This piston drives the three levers of an air gripper, 8 mm up and down. Heights are from the face it lands on, a recess 35 mm across with a rim 1 mm high.

The bore is 43 mm, with its roof at 15.75. A boss 24 mm across hangs to 12.25 and guides the rod in a 13.97 mm hole. A rubber washer, 25 × 2 mm, must fit between boss and piston at full stroke. A cover lies at 32.75.

Three lever heads, 4.94 mm thick and 5 mm wide, engage the rod at 18.75 when down. Their centres move between 4.5 and 5.4 mm from the axis, and their tips come within 2.9 mm.

It carries a 43 × 39 × 1.9 seal, two magnet stacks (6 mm across, 4 high) at radius 15.6, 43° either side of jaw 1, and a 2 mm guide pin opposite jaw 1 at radius 17.8. The roof has a pocket over each stack, 7 mm across and 3.5 mm deep, and a 2.2 mm hole over the pin, 10.7 mm deep.

At 8 bar each head takes 387 N, or one alone 1,160 N upward or 1,040 N downward. Yearly need: 1,500.

A lever head on a flat shoulder gives about 1,050 MPa of contact stress at 8 bar, so the rod must be hard. I turn piston and rod in one piece from 420 stainless steel, then induction harden and grind the rod. The disc stays soft.

The heads come within 2.9 mm of the axis, so the neck is 5.2 mm across and leaves them about 0.3 mm. If one head takes the whole 1,040 N, the neck sees 1,040 × 5.4 / 13.8 + 49 ≈ 460 MPa before the notch effect. Its roots are therefore rounded to R1.

A well 26 mm wide and 5 mm deep takes the washer and lets the boss dip in. The steel would screen sunken magnets, so their seats are only 1 mm deep and the stacks stand 3 mm proud. A notch 0.4 mm deep in the rim lets air reach the seal. Below, a 32 mm stop lands in the recess and keeps the rim 0.75 mm clear for air.

CAD program (CadQuery, mm):

```python
"""Piston. Its rod is hardened and ground, as the levers' heads press on the neck's shoulders with 1050 MPa at 8 bar. The disc stays soft.
z = 0 is the underside of the rim, 1.75 mm above the face that the piston lands on."""

import math
import cadquery as cq

EDGE = 0.3
POINT, SPOT_POINT = 140, 118  # of the carbide drills; of the drill that chamfers a hole where a countersink has no room
ANODISE = 0.03  # the body's coating narrows the rod's bore by so much; the piston is uncoated
JAW_ANGLES = (-60, 60, 180)
BOLT_ANGLES = (0, 120, 240)
FRONT, BACK = JAW_ANGLES[0], BOLT_ANGLES[1]  # toward jaw 1, with the magnets either side; opposite it, where the guide pin stands
PISTON_STROKE = 8
SWITCH_SPREAD = 43
BORE = 43
ROD_BORE = 14
RING_Z = 1.5  # underside of the ring that holds the end cap, above the gripper's base
RING_T = 1.75
CAP_T = 4
CAP_RECESS = 1
CAP_Z = RING_Z + RING_T
PIVOT_Z = 29
SOCKET_W = 5
REAM_STOCK, REAM_RUNOUT = 0.2, 0.7  # a reamed hole's drill is so much smaller and deeper
PISTON_Z, PISTON_D, PISTON_T = 8, BORE - 0.15, 5.5
STOP_D, STOP_H = 32, PISTON_Z - (CAP_Z + CAP_T - CAP_RECESS)  # lands on the end cap
ROD_D, ROD_HEAD_H, ROD_HEAD_CHAMFER = ROD_BORE - ANODISE - 0.04, 2.8, 1.8  # ground to a running fit
NECK_Z = PIVOT_Z - PISTON_STROKE / 2 - SOCKET_W / 2 - PISTON_Z
ROD_NECK_D, ROD_NECK_ROOT = 5.2, 1  # ground with its shoulders; the roots are rounded for the quench and for a grip with one jaw
ROD_TOP = NECK_Z + SOCKET_W + ROD_HEAD_H
WELL_D, WELL_DEPTH, WELL_ROOT = 26, 5, 0.38  # recess for the bumper and the body's boss
SEAL_ID = 39
SEAL_GROOVE_W = 2.15
SEAL_LAND = 1.8
BLEED_D, BLEED_DEPTH, BLEED_ANGLE = 2, 0.4, JAW_ANGLES[2]  # lets the air past the lands to the seal
MAGNET_D = 6
MAGNET_PLAY = 0.2
MAGNET_R = 15.6  # facing the switches, and back from the steel rim, which would give a second switching point
MAGNET_DEPTH, MAGNET_GAP = 1, 5.6  # they stand proud, so the steel doesn't screen them; their seats open into the well
GUIDE_PIN_R = 17.8
GUIDE_PIN_SEAT, GUIDE_SEAT_DEPTH = 2.03, 3.7  # bonded with retaining compound at a set height


def polar(r, angle):
    """The point r out along a direction."""
    a = math.radians(angle)
    return r * math.cos(a), r * math.sin(a)


def cone_height(d, angle=POINT):
    return d / 2 / math.tan(math.radians(angle / 2))


GUIDE_PIN_POINT = polar(GUIDE_PIN_R, BACK)


def reamed_hole(d, depth, sink=90):
    """A reamed hole below z = 0: its chamfer, its finished length, and the drilled end."""
    drill_d, drill_depth = round(d - REAM_STOCK, 1), depth + REAM_RUNOUT
    return (
        cq.Workplane("XZ")
        .polyline([
            (0, 0), (d / 2 + EDGE, 0), (d / 2, -cone_height(2 * EDGE, sink)), (d / 2, -depth), (drill_d / 2, -depth),
            (drill_d / 2, -drill_depth), (0, -drill_depth - cone_height(drill_d))])
        .close()
        .revolve(360, (0, 0), (0, 1))
    )


rim, rod, floor, neck_top = PISTON_D / 2, ROD_D / 2, PISTON_T - WELL_DEPTH, NECK_Z + SOCKET_W
section = (
    cq.Sketch()
    .polygon([
        (0, -STOP_H), (STOP_D / 2 - EDGE, -STOP_H), (STOP_D / 2, EDGE - STOP_H), (STOP_D / 2, 0), (rim - EDGE, 0),
        (rim, EDGE), (rim, PISTON_T - EDGE), (rim - EDGE, PISTON_T), (WELL_D / 2, PISTON_T), (WELL_D / 2, floor),
        (rod, floor), (rod, NECK_Z - EDGE), (rod - EDGE, NECK_Z), (ROD_NECK_D / 2, NECK_Z), (ROD_NECK_D / 2, neck_top),
        (rod - EDGE, neck_top), (rod, neck_top + EDGE), (rod, ROD_TOP - ROD_HEAD_CHAMFER), (rod - ROD_HEAD_CHAMFER, ROD_TOP),
        (0, ROD_TOP), (0, -STOP_H)])
    .vertices(cq.selectors.BoxSelector((rod - 0.1, floor - 0.1, -1), (WELL_D / 2 + 0.1, floor + 0.1, 1)))
    .fillet(WELL_ROOT)
    .reset()
    .vertices(cq.selectors.BoxSelector((ROD_NECK_D / 2 - 0.1, NECK_Z - 0.1, -1), (ROD_NECK_D / 2 + 0.1, neck_top + 0.1, 1)))
    .fillet(ROD_NECK_ROOT)
    .reset()
    .push([(SEAL_ID / 2 + rim / 2, SEAL_LAND + SEAL_GROOVE_W / 2)])
    .rect(rim, SEAL_GROOVE_W, mode="s")
    .reset()
)
piston = cq.Workplane("XZ").placeSketch(section).revolve(360, (0, 0), (0, 1))

# the magnets' seats
seats = (
    cq.Workplane("XY", origin=(0, 0, PISTON_T))
    .polarArray(MAGNET_R, FRONT - SWITCH_SPREAD, 2 * SWITCH_SPREAD, 2)
    .circle((MAGNET_D + MAGNET_PLAY) / 2)
    .extrude(-MAGNET_DEPTH)
    .polarArray(MAGNET_R - MAGNET_D / 2, FRONT - SWITCH_SPREAD, 2 * SWITCH_SPREAD, 2)
    .rect(MAGNET_D, MAGNET_GAP)
    .extrude(-MAGNET_DEPTH)
)
guide_seat = reamed_hole(GUIDE_PIN_SEAT, GUIDE_SEAT_DEPTH, SPOT_POINT).translate((*GUIDE_PIN_POINT, PISTON_T))
bleed = (
    cq.Workplane("XY")
    .center(*polar(rim - BLEED_DEPTH + BLEED_D / 2, BLEED_ANGLE))
    .circle(BLEED_D / 2)
    .extrude(PISTON_T)
)

result = piston.cut(seats).cut(guide_seat).cut(bleed)
```
